A gripper's aluminium plate, 20 mm thick with an 80 mm bore, has to find the centre of a robot's tool flange each time it is refitted. The flange has an 80 H7 register, 8 mm deep from the joint face, and a grease nipple 20 mm off its axis that a grease gun must still reach through the plate. Tool and load weigh 180 kg, of which the locating piece would feel 1.8 kN sideways if the screws slipped; 300 a year.

The piece has to stay in the plate and slip out of the flange, so its outside has two sizes. The length in the plate is 80.06 mm across and is pressed in. The end in the register is 79.96 mm, projects 6 mm and keeps 2 mm off the register's floor.

A ring, rather than a solid plug, leaves the nipple free. The 64 mm bore gives 12 mm from the nipple's axis to the wall, enough for the gun's coupler. The wall is 8 mm, and 1.8 kN on 80 x 5 mm of contact is only 4.5 MPa.

I turn it from C45, which survives being knocked when a heavy gripper is offered up. It reaches 14 mm into the plate, and chamfers lead both ends in.

The model, in CadQuery:

```python
"""Centring ring."""

import cadquery as cq

FLANGE_REGISTER = 80

r = FLANGE_REGISTER / 2

result = (
    cq.Workplane("XZ")
    .polyline([
        (r - 8, -14),
        (r - 0.5, -14),
        (r + 0.03, -13),
        (r + 0.03, -2),
        (r - 0.02, 0),
        (r - 0.02, 5),
        (r - 1, 6),
        (r - 8, 6),
    ])
    .close()
    .revolve(360, (0, 0, 0), (0, 1, 0))
)
```
